This lever turns a piston's stroke into the swing of a gripper's finger. We need 2,000 a year, and one pattern should serve left and right. The datum is the pivot's centre, with the lever upright.

It turns on a hardened 3 mm pin, 15 degrees outwards and 3 inwards, in a slot 4.05 mm wide. The slot's floor is 4.7 mm inboard, and the housing's top is 8 mm up. Below, a window leads to the piston: 4.05 mm wide, 5.3 mm high, corners R1, centred 5.35 mm down, from 3.4 to 6.4 mm inboard. The piston is 10 mm across. Its steel groove is 3.1 mm wide, centred 5.75 mm down, round a 3 mm core whose axis is 11 mm inboard.

The user's finger has an M3 screw 0.9 mm inboard and 11 mm up, and two 1.5 mm dowels: one 2.5 mm further inboard and up, one as far outboard and down.

Worst load: 100 N inwards, 14 mm up. Greased, dry room.

A hand's 100 N makes 1,400 N mm about the pin. I put a round nose of 3 mm in the groove, 7.2 mm inboard; at 3 degrees inwards its lever is 6.9 mm, so it takes 203 N. The neck behind it, 3 mm thick and just under 2 mm high, then sees about 300 MPa, and the nose about 1,300 MPa of contact pressure.

That calls for a hard surface on a tough core: 16MnCr5, milled from a laser-cut blank, case hardened up to 7 mm above the pivot and ground. Above that it stays soft, for the thread and both dowel holes.

The nose's tip is cut on a slant and clears the groove's core by 0.2 mm at full opening. The arm is thinned from 4 to 3 mm to pass the window's round corners. Above the pivot the shank is 6 mm wide, and it widens to the 7.7 mm pad on a slope, so it clears the slot's floor when it swings inwards. All holes go through, so the jaw can be turned over for the other side.

The part in CadQuery (millimetres):

```python
"""Jaw."""

from math import acos, cos, degrees, radians, sin, tan
import cadquery as cq

M3_D = 3
M3_CHAMFER = 0.25
LEAD_IN = 0.3
EDGE_BREAK = 0.2
PIN_D = 3
JAW_THICKNESS, SHANK_WIDTH, JAW_BORE = 4, 6, PIN_D + 0.03
JAW_TIP, JAW_HEEL = 14.8, 6.7  # above and below the pivot
PAD_WIDTH, PAD_HEIGHT, PAD_RELIEF_ANGLE = 7.7, 4.4, 20
TIP_RADIUS, HEEL_RADIUS, BLEND_RADIUS = 0.4, 1, 1.8
FINGER_SCREW = (-0.9, 11)  # finger mount: one ISO 261 M3 screw and two dowels
DOWEL_D, DOWEL_OFFSET = 1.5, 2.5  # H7 for ISO 2338 dowels; an end mill sizes them in place of a reamer
ARM, ARM_DROP = 7.2, 5.75  # the nose, inboard of the pivot and below it
NOSE_D, NOSE_WIDTH, NOSE_STEP_X = 3, 3, -3.2
NOSE_TIP, NOSE_TIP_RADIUS, NOSE_TIP_ANGLE = 0.7, 0.5, 8  # the nose is cut short on a slant, to clear the core of the piston's groove
NECK_LENGTH, NECK_TOP_ANGLE, NECK_BOTTOM_ANGLE, HEEL_START_X = 2.7, 7, 17, -1.5
PAD_X, PAD_FOOT = SHANK_WIDTH / 2 - PAD_WIDTH, JAW_TIP - PAD_HEIGHT
SHANK_TOP = PAD_FOOT - (PAD_WIDTH - SHANK_WIDTH) / tan(radians(PAD_RELIEF_ANGLE))
DOWELS = [(FINGER_SCREW[0] - way * DOWEL_OFFSET, FINGER_SCREW[1] + way * DOWEL_OFFSET) for way in (1, -1)]
SIDES = (1, -1)


def on_face(side):
    """Workplane on the jaw's face at that side, looking out of it, with its y along Z."""
    return cq.Workplane(cq.Plane(origin=(0, side * JAW_THICKNESS / 2, 0), xDir=(-side, 0, 0), normal=(0, side, 0)))


def on_nose(angle):
    """Point of the nose's circle at an angle from +x."""
    return (-ARM + NOSE_D / 2 * cos(radians(angle)), -ARM_DROP + NOSE_D / 2 * sin(radians(angle)))


def jaw_outline():
    """The bell crank in the flat: finger pad, shank, heel, and the arm, whose neck clears the flanks of the piston's groove."""
    back = SHANK_WIDTH / 2
    top_angle, bottom_angle = radians(NECK_TOP_ANGLE), radians(NECK_BOTTOM_ANGLE)
    nose_top = on_nose(90 - NECK_TOP_ANGLE)
    nose_bottom = on_nose(NECK_BOTTOM_ANGLE - 90)
    throat = (nose_bottom[0] + NECK_LENGTH * cos(bottom_angle), nose_bottom[1] + NECK_LENGTH * sin(bottom_angle))
    half_angle = degrees(acos(NOSE_TIP / (NOSE_D / 2)))
    toe = [on_nose(180 + NOSE_TIP_ANGLE - way * half_angle) for way in (1, -1)]
    heel = [(HEEL_START_X, -JAW_HEEL), (back, -JAW_HEEL)]
    tip = [(back, JAW_TIP), (PAD_X, JAW_TIP)]
    inner = [(PAD_X, PAD_FOOT), (-back, SHANK_TOP), (-back, nose_top[1] + (back + nose_top[0]) * tan(top_angle))]
    wire = (
        cq.Workplane("XY")
        .polyline([nose_bottom, throat, *heel, *tip, *inner, nose_top])
        .threePointArc(on_nose(90), toe[0])
        .lineTo(*toe[1])
        .threePointArc(on_nose(-90), nose_bottom)
        .close()
        .val()
    )
    outline = cq.Sketch().face(wire)
    for corners, size in (([throat, *inner], BLEND_RADIUS), (heel, HEEL_RADIUS), (tip, TIP_RADIUS), (toe, NOSE_TIP_RADIUS)):
        for x, y in corners:
            outline = outline.reset().vertices(cq.selectors.NearestToPointSelector((x, y, 0))).fillet(size)
    return outline.reset()


jaw = (
    cq.Workplane("XZ", origin=(0, JAW_THICKNESS / 2, 0))
    .placeSketch(jaw_outline())
    .extrude(JAW_THICKNESS)
    .faces("|Y")
    .edges()
    .chamfer(EDGE_BREAK)
)

# The arm is thinned on both sides, to pass the window's round corners
jaw = jaw.cut(
    cq.Workplane("XY")
    .pushPoints([(NOSE_STEP_X - ARM / 2, side * (NOSE_WIDTH + JAW_THICKNESS) / 2) for side in SIDES])
    .rect(ARM, JAW_THICKNESS)
    .extrude(-2 * JAW_HEEL)
)

# Pivot bore, finger screw and dowel holes go through, so one jaw serves both sides
for points, d, lead in (([(0, 0)], JAW_BORE, LEAD_IN), ([FINGER_SCREW], M3_D, M3_CHAMFER), (DOWELS, DOWEL_D, EDGE_BREAK)):
    for side in SIDES:
        jaw = (
            jaw.copyWorkplane(on_face(side))
            .pushPoints([(-side * x, z) for x, z in points])
            .cskHole(d, d + 2 * lead, 90)
        )

result = jaw
```
